Four of these join a drone's legs to its arms, 400 a year.

The arm is a level carbon tube, 38 mm outside. Datum: a point on its axis. M3 threads wait in the arm 13 mm inboard and outboard of the datum, 55 degrees to each side of straight down. Between them, underneath, a 6 mm hole drains the arm; that water should leave through the leg.

The leg is a 24 x 1 mm carbon tube, splayed outward by 15 degrees. Its axis meets the arm's axis 5 mm inboard of the datum, and the tube begins 34 mm down from there. It is drilled for 3.2 mm blind rivets at 9 and 23 mm from its top, on the two sides that face across the arm.

In a hard landing the ground pushes up with 90 N at the foot, 346 mm down the leg. Expect rain, mud and grit.

A curved seat with a skewed hollow post would waste most of a milled block, and 400 a year justify a wax die. So it is investment-cast in A356 and then drilled in a jig. At a sharp inner corner a casting is apt to tear as it cools, so the post has a 1.5 mm fillet where it meets the seat, and the spigot's root one of 0.5 mm. The post is straight down to its shoulder, so that the larger fillet runs round it unbroken and stays clear of the screws' flats. The smaller one is wider than the glue's gap: a square-edged tube would ride on it and miss the shoulder by 0.14 mm or more. So the leg's designer is asked for a 0.5 mm chamfer inside the leg's top.

The seat is a shell 36 mm long and 2.2 mm thick that wraps the arm's underside, with a flat for each pair of screw heads. The foot's push lands well outboard of it and pries about its outer edge: 90 N x 66 mm over the inner screws gives roughly 165 N in each.

The post ends in a shoulder for the tube and a spigot 30 mm long, 21.7 mm across. That leaves 0.15 mm of glue all round, and the four rivets back up the bond. A 17 mm bore runs right through to the arm, so water drains down the leg. At the spigot's root 7.3 N m makes 12 MPa. Paint covers all but the arm's seat and the spigot. Bare aluminium corrodes against wet carbon, so the drilled casting is anodised all over before it is painted.

The model, in CadQuery:

```python
"""Leg socket."""

import cadquery as cq

ARM_D = 38
MOUNT_R, MOUNT_PITCH, MOUNT_ANGLE, MOUNT_T, MOUNT_L = 404, 26, 55, 2.2, 36
MOUNT_PAD = 3.4
MOUNT_PAD_D = 7.5
LEG_D, LEG_WALL, LEG_SPLAY, LEG_R, LEG_TOP, LEG_SPIGOT = 24, 1, 15, 399, 34, 30
SOCKET_BORE = 17
POST_BLEND, SPIGOT_BLEND = 1.5, 0.5  # a casting is apt to tear at sharp inner corners
RIVET_HOLE = 3.3
RIVETS_AT = (9, 23)
CLEAR = {2: 2.4, 2.5: 2.9, 3: 3.4, 4: 4.5, 5: 5.5}

MOUNT_HOLES = [
    cq.Location((x, 0, 0), (1, 0, 0), 180 + a)
    for x in (-MOUNT_PITCH / 2, MOUNT_PITCH / 2)
    for a in (-MOUNT_ANGLE, MOUNT_ANGLE)
]


def mount_shell():
    """A shell that is screwed under an arm, with a flat along each side for the screws' heads."""
    r, pad = ARM_D / 2 + MOUNT_T, ARM_D / 2 + MOUNT_PAD
    flats = [
        [
            (cq.Location((0, 0, 0), (0, 0, 1), side * MOUNT_ANGLE) * cq.Location((across, -pad, 0))).toTuple()[0][:2]
            for across in (-MOUNT_PAD_D / 2, MOUNT_PAD_D / 2)
        ]
        for side in (-1, 1)
    ]
    outline = (
        cq.Workplane("XY")
        .box(MOUNT_L, 60, 40)
        .edges("|Y")
        .fillet(4)
        .translate((0, 0, -26.5))
    )
    return (
        cq.Workplane("YZ", origin=(-MOUNT_L / 2, 0, 0))
        .circle(r)
        .extrude(MOUNT_L)
        .polyline([*flats[0], (0, 1 - r), *flats[1], (pad - 1, -6), (1 - pad, -6)])
        .close()
        .extrude(MOUNT_L)
        .intersect(outline)
    )


def arm_saddle(body, holes=True):
    """The shell, joined to the body that hangs from it."""
    saddle = (
        mount_shell()
        .union(body)
        .edges()
        .filter(lambda e: e.geomType() == "BSPLINE")  # where the body meets the shell
        .fillet(POST_BLEND)
        .cut(cq.Workplane("YZ", origin=(-40, 0, 0)).circle(ARM_D / 2).extrude(80))
    )
    if holes:
        for place in MOUNT_HOLES:
            saddle = saddle.cut(cq.Workplane(cq.Plane(place)).circle(CLEAR[3] / 2).extrude(ARM_D))
    return saddle


def on_leg_axis(part):
    """The part, moved from the z axis to the leg's axis."""
    return part.rotate((0, 0, 0), (0, 1, 0), -LEG_SPLAY).translate((LEG_R - MOUNT_R, 0, 0))


def socket_post():
    r, end = LEG_D / 2 - LEG_WALL - 0.15, -LEG_TOP - LEG_SPIGOT
    post = (
        cq.Workplane("XZ")  # straight above the shoulder, so that the seat's fillet runs round on one face
        .moveTo(0, -13)
        .lineTo(LEG_D / 2, -13)
        .lineTo(LEG_D / 2, -LEG_TOP)
        .lineTo(r + SPIGOT_BLEND, -LEG_TOP)
        .tangentArcPoint((r, -LEG_TOP - SPIGOT_BLEND), relative=False)  # the leg's top needs a chamfer to clear it
        .lineTo(r, end + 1)
        .lineTo(r - 1, end)
        .lineTo(0, end)
        .close()
        .revolve(360, (0, 0, 0), (0, 1, 0))
    )
    return on_leg_axis(post)


holes = True

bore = cq.Workplane("XY").circle(SOCKET_BORE / 2).extrude(-80)
socket = arm_saddle(socket_post(), holes).cut(on_leg_axis(bore))
if holes:
    rivets = (
        cq.Workplane("XZ", origin=(0, LEG_D / 2, 0))
        .pushPoints([(0, -LEG_TOP - at) for at in RIVETS_AT])
        .circle(RIVET_HOLE / 2)
        .extrude(LEG_D)
    )
    socket = socket.cut(on_leg_axis(rivets))

result = socket
```
